A racing quadcopter's camera needs a holder on the nose that survives hitting gates and lets the pilot set the view from level to 40° up. With y aft of the craft's centre and z above the ground, the camera pivots at y = -69, z = 68. Its case is 19 mm wide and high and 12 mm deep, with M2 threads in both sides; the 12 mm lens reaches 17 mm forward. The base plate's top is at z = 24.5, and 2.2 mm tapping screws rise 5.3 mm above it at x = ±5.5, y = -90. Behind them an electronics housing begins at y = -78.5 and stands up to z = 32.5. A 1.2 mm metal brace leans in front from (-97, 26) to (-87.2, 55.3), its top turned back to y = -82. A lamp 6.4 mm wide shines forward from z = 27.7 to 48.3. A canopy tongue 10 mm wide comes in from behind to y = -56.5, top at z = 90.6. Propellers of 63.5 mm radius turn at x = ±75, y = -76, between z = 40 and 48. We need 10,000 a year.

The holder must give in a crash and not crack, so it is moulded in PA6 with 1.6 mm walls and a 2 mm front frame.

A narrow post carries a wider cage. Between the propellers the post is about 17 mm wide, which leaves 3 mm to each disc; above them the cage widens to take the camera.

M2 screws go through 2.2 mm holes in the sides and squeeze the camera between 6 mm pads, so friction holds the tilt. Round seats 5.2 mm across take a spring washer under each head. One ledge on each side ends the travel both ways: the case's underside lies flat on it when level and meets its rear edge at 40°.

A slot takes the brace's turned-back top, and a window lets the lamp through. The rear is open, so camera and lamp go in from behind and the mould's core draws out the same way. Screw bosses 6.5 mm high stand in the foot.

CAD program (FreeCAD, mm):

```python
"""Camera cage."""

import math
import FreeCAD as App
import Part
from FreeCAD import Vector

BASE_Z, BASE_T = 21.5, 3
BASE_TOP = BASE_Z + BASE_T
M2_CLEAR = 2.2
TAPPING_PILOT = 1.7
DRAFT = 1
SHUT_OFF = 5
CAGE_FACE_Y, CAGE_WALL, CAGE_FRAME, CAGE_DRAFT, CAGE_BEVEL = -85.6, 1.6, 2, 1.5, 1.2
CAGE_SECTION = [(0, 92.2), (7.8, 91.5), (10.4, 89), (12.2, 72), (13.4, 57), (8.2, 55.4), (8.2, 18)]
CAGE_OPENING = [(0, 88), (7.4, 86.8), (8.1, 72), (8.6, 58.5), (7, 57)]
CAGE_BROW, CAGE_KNEE_Z = (-78.4, 94), 72
CAGE_REAR = [(-53, 94), (-53, 84), (-59.5, 54), (-72.5, 53.5), (-75.5, 44), (-79.5, 38), (-78.7, 33), (-78.7, BASE_TOP)]
CAGE_FLOOR_Z, CAGE_FLOOR_Y, CAGE_SILL_X, ROOF_NOTCH = (55.4, 57), -72.5, 9.8, (3, 3)
POST_SCREW_AT, POST_BOSS_D, POST_BOSS_H = (5.5, -90), 4, 6.5
CAMERA_AT = (0, -69, 68)
CAMERA_SIZE = 19
CAMERA_TILT = 40
PIVOT_PAD = 6
PIVOT_SEAT_X = 11.9
PIVOT_SEAT_D = 5.2
TILT_STOP_X = 7
BRACE_T = 1.2
BRACE_LEAN = 18.5
BRACE_KNEE, BRACE_TOP = (-97, 26), 55.3
BRACE_LIP_Y = -82
BRACE_PLAY = 0.3
LAMP_W = 6.6
LAMP_Z = (27.5, 48.5)


def tan(degrees):
    return math.tan(math.radians(degrees))


def both_sides(half):
    """A closed outline from its half on +x."""
    return [*half, *[(-x, y) for x, y in reversed(half) if x]]


def inset(points, d):
    """The outline with every side moved inward by d."""
    turn = math.copysign(1, sum(a[0] * b[1] - a[1] * b[0] for a, b in zip(points, points[1:] + points[:1])))
    moved = []
    for before, here, after in zip(points[-1:] + points[:-1], points, points[1:] + points[:1]):
        a = Vector(here[0] - before[0], here[1] - before[1], 0).normalize()
        b = Vector(after[0] - here[0], after[1] - here[1], 0).normalize()
        k = turn * d / (1 + a.dot(b))
        moved.append((here[0] - k * (a.y + b.y), here[1] + k * (a.x + b.x)))
    return moved


def loft(sections):
    """A faceted solid through closed outlines of 3D points."""
    return Part.makeLoft([Part.makePolygon([Vector(*p) for p in section + section[:1]]) for section in sections], True, True)


def tiers(y, points, steps):
    """A faceted body on an (x, z) outline at y; each step is (height toward -y, inset)."""
    return loft([[(px, y - h, pz) for px, pz in inset(points, d)] for h, d in steps])


def across(points, half):
    """A (y, z) profile drawn from x = -half to half."""
    return loft([[(x, y, z) for y, z in points] for x in (-half, half)])


POST_SCREWS = [(x * POST_SCREW_AT[0], POST_SCREW_AT[1]) for x in (-1, 1)]


def cage_body(wall, rear=-52):
    """The cage's section, moved in by wall, widening toward the rear."""
    return tiers(CAGE_FACE_Y, both_sides(CAGE_SECTION), [(h, wall + h * tan(CAGE_DRAFT)) for h in (13, CAGE_FACE_Y - rear)])


def post_y(z):
    """The nose post's face, just behind the brace."""
    return BRACE_KNEE[0] + (z - BRACE_KNEE[1]) * tan(BRACE_LEAN) + (BRACE_T + BRACE_PLAY) / math.cos(math.radians(BRACE_LEAN))


def cage_front(back=0):
    """The front of post and cage as (y, z) from the bottom up, moved back by so much."""
    under_lip = BRACE_TOP - BRACE_T - 1.5
    return [(y + back, z) for y, z in [(post_y(BRACE_KNEE[1]), BASE_TOP), (post_y(BRACE_KNEE[1]), BRACE_KNEE[1]), (post_y(under_lip), under_lip), (CAGE_FACE_Y, under_lip + 1.2), (CAGE_FACE_Y, CAGE_KNEE_Z), CAGE_BROW]]


def frame_bevel():
    """The sliver that the bevel takes off the frame's left edge."""
    (x0, z0), (x1, z1), (x2, z2), (x3, z3) = CAGE_SECTION[1:5]
    brow = lambda z: CAGE_FACE_Y + (CAGE_BROW[0] - CAGE_FACE_Y) * (z - CAGE_KNEE_Z) / (CAGE_BROW[1] - CAGE_KNEE_Z)
    edge = [(x3 + 0.1, CAGE_FACE_Y, z3 - 1.4), (x2, CAGE_FACE_Y, z2), (x1 + 0.1, brow(z1), z1), (x0, brow(z0 + 1), z0 + 1)]
    return loft([[(x - CAGE_BEVEL - 2, y - 2, z), (x + 2, y - 2, z), (x + 2, y + CAGE_BEVEL + 2, z)] for x, y, z in edge])


def lens_window():
    frame = across([(-95, 50), *cage_front(CAGE_FRAME + 0.1)[3:], (-95, CAGE_BROW[1])], 20)
    return tiers(0, both_sides(CAGE_OPENING), [(76, 0), (88, -12 * tan(DRAFT))]).common(frame)


def roof_notch():
    roof = CAGE_SECTION[0][1]
    return tiers(CAGE_REAR[0][0], both_sides([(ROOF_NOTCH[0] / 2, roof - 2), (ROOF_NOTCH[0] / 2, roof + 2)]), [(h, h * tan(DRAFT)) for h in (-1, ROOF_NOTCH[1])])


def lamp_window():
    return tiers(0, both_sides([(LAMP_W / 2, z) for z in LAMP_Z]), [(85, 0), (100, -15 * tan(DRAFT))])


def cage_sill():
    """The way for the camera, open downward behind the cage's floor."""
    return tiers(CAGE_FLOOR_Y, both_sides([(CAGE_SILL_X, 50), (CAGE_SILL_X, 60)]), [(0.1, 0), (-20, -20 * tan(SHUT_OFF))])


_, pivot_y, pivot_z = CAMERA_AT
boss_x, boss_y = POST_SCREW_AT

room = cage_body(CAGE_WALL)
room = room.common(across([(-40, BASE_TOP - 1), (cage_front(CAGE_FRAME)[0][0], BASE_TOP - 1), *cage_front(CAGE_FRAME)[1:], (-40, CAGE_BROW[1])], 20))
# What stays standing inside: floor, pivot pads, the ledges that end the tilt both ways, and screw bosses, all drawn toward the rear
room = room.cut(across([(-90, BRACE_TOP - BRACE_T - 1.5), (BRACE_LIP_Y + 1.5, BRACE_TOP - BRACE_T - 1.3), (BRACE_LIP_Y + 1.6, CAGE_FLOOR_Z[0]), (CAGE_FLOOR_Y, CAGE_FLOOR_Z[0] + 0.1), (CAGE_FLOOR_Y, CAGE_FLOOR_Z[1] - 0.2), (-90, CAGE_FLOOR_Z[1])], 20))
for hand in (-1, 1):
    pad = [(hand * x, pivot_z + z * PIVOT_PAD / 2) for x, z in [(CAMERA_SIZE / 2, -1), (16, -1), (16, 1), (CAMERA_SIZE / 2, 1)]]
    room = room.cut(tiers(pivot_y, pad, [(h, -h * tan(0.6)) for h in (-PIVOT_PAD / 2, 20)]))
    stop = [(hand * x, z) for x, z in [(TILT_STOP_X, 50), (16, 50), (16, pivot_z - CAMERA_SIZE / 2), (TILT_STOP_X, pivot_z - CAMERA_SIZE / 2)]]
    ledge = tiers(pivot_y - CAMERA_SIZE / 2 * tan(CAMERA_TILT / 2), stop, [(0, 0), (20, -20 * tan(0.6))])
    room = room.cut(ledge.common(across([(-95, CAGE_FLOOR_Z[0] + 0.6), (-60, CAGE_FLOOR_Z[0] + 0.6), (-60, pivot_z), (-95, pivot_z)], 20)))
    boss = [(hand * x, z) for x in (boss_x - POST_BOSS_D / 2, 12) for z in (BASE_TOP - 2, BASE_TOP + POST_BOSS_H)]
    room = room.cut(tiers(boss_y, [boss[k] for k in (0, 1, 3, 2)], [(h, -h * tan(DRAFT)) for h in (-POST_BOSS_D / 2, 8)]))

cage = cage_body(0)
cage = cage.common(across([*cage_front(), *CAGE_REAR], 20))
bevel = frame_bevel()
cage = cage.cut(bevel).cut(bevel.mirror(Vector(0, 0, 0), Vector(1, 0, 0)))
cage = cage.cut(room)
for opening in (lens_window(), lamp_window(), cage_sill(), roof_notch()):
    cage = cage.cut(opening)
lip = BRACE_TOP - BRACE_T - BRACE_PLAY, BRACE_TOP + BRACE_PLAY
cage = cage.cut(across([(-90, lip[0] - 1.6), (CAGE_FACE_Y - 0.8, lip[0] - 1), (CAGE_FACE_Y + 0.6, lip[0]), (BRACE_LIP_Y + 0.3, lip[0]), (BRACE_LIP_Y + 0.3, lip[1]), (-90, lip[1])], 12))
for hand in (-1, 1):
    seat = Vector(hand * PIVOT_SEAT_X, pivot_y, pivot_z)
    cage = cage.cut(Part.makeCylinder(PIVOT_SEAT_D / 2, 3, seat, Vector(hand, 0, 0)))
    cage = cage.cut(Part.makeCylinder(M2_CLEAR / 2, 4, seat, Vector(-hand, 0, 0)))
for x, y in POST_SCREWS:
    cage = cage.cut(Part.makeCylinder(TAPPING_PILOT / 2, POST_BOSS_H + 0.3, Vector(x, y, BASE_TOP)))

result = cage
Part.show(result)
```
